- Purpose: hold the head of a light spool frame to the side of a moving tower, so that it doesn't sway.
- On the tower: a 60 mm wide post face with 8.2 mm upright slots. The arm stands out square from it, centred on a slot.
- At the frame: a crossbar, 30 x 30 mm, runs level past the arm. Its top is 1,560 mm above the floor and its centreline is 175 mm from the post face. The arm rests on it and must be joined to it from below.
- Fitters need to shift the crossbar outward a little while aligning the frame.
- Load: up to 50 N along the rails at the crossbar, from an end stop.
- Nothing limits the arm above or outward.
- Yearly need: four.

At 175 mm from the post, 50 N makes only 9 N m, so the connections decide the piece. It needs a slot below for the crossbar's screw and a long face for a bracket against the post.

A 30 x 60 mm length of slotted 6063 profile, set on edge, gives both. Its 30 mm width puts one slot in the middle of the underside, in line with the post's slot, and its 60 mm height is stiff against sagging.

The length is 240 mm. The crossbar's outer edge lies at 190 mm, so it can move out by up to 50 mm along the slot during alignment. The ends are sawn square and there is nothing to drill, because nuts in the slot take every screw.

The model, in CadQuery:

```python
"""Frame arm: z runs outward from the post's face at z = 0, and x runs up, with the 60 mm height centred on x = 0."""

import cadquery as cq

CELL = 30
SERIES = {
    CELL: dict(mouth=8.2, lip=2.1, room=16.5, upright=5.4, floor=9.2, depth=9, core=6.8, corner=2),
}
CREEL_ARM_L = 240


def row(count, pitch):
    return [(k - (count - 1) / 2) * pitch for k in range(count)]


def cores(nx, ny, cell=CELL):
    return [(x, y) for x in row(nx, cell) for y in row(ny, cell)]


def profile(nx, ny, length, cell=CELL):
    """Slotted profile of nx by ny cells: a slot to each outer cell face, a core in each cell, a void between the cells."""
    s = SERIES[cell]
    half = [(s["mouth"] / 2, -1), (s["mouth"] / 2, s["lip"]), (s["room"] / 2, s["lip"]), (s["room"] / 2, s["upright"]), (s["floor"] / 2, s["depth"])]
    narrow, wide = (cell - s["room"]) / 2 - 2, s["depth"]

    bar = (
        cq.Workplane("XY")
        .rect(nx * cell, ny * cell)
        .extrude(length)
        .edges("|Z")
        .fillet(s["corner"])
    )

    slot = (
        cq.Workplane("XY")
        .polyline(half + [(-u, v) for u, v in reversed(half)])
        .close()
        .extrude(length)
    )
    for turn, along, across in ((0, nx, ny), (90, ny, nx), (180, nx, ny), (270, ny, nx)):
        for u in row(along, cell):
            bar = bar.cut(slot.translate((u, -across * cell / 2, 0)).rotate((0, 0, 0), (0, 0, 1), turn))

    for turn, along, across in ((0, nx, ny), (90, ny, nx)):
        face = across * cell / 2
        end = [(wide, face - wide - 1.5), (narrow, face - narrow - 1.5), (narrow, face - s["lip"])]
        end += [(-u, v) for u, v in reversed(end)]
        void = (
            cq.Workplane("XY")
            .polyline(end + [(-a, -b) for a, b in end])
            .close()
            .extrude(length)
        )
        for u in row(along - 1, cell):
            bar = bar.cut(void.translate((u, 0, 0)).rotate((0, 0, 0), (0, 0, 1), turn))

    return (
        bar.faces(">Z")
        .workplane(origin=(0, 0, length))
        .pushPoints(cores(nx, ny, cell))
        .hole(s["core"])
    )


nx = 2
ny = 1
length = CREEL_ARM_L

result = profile(nx, ny, length)
```
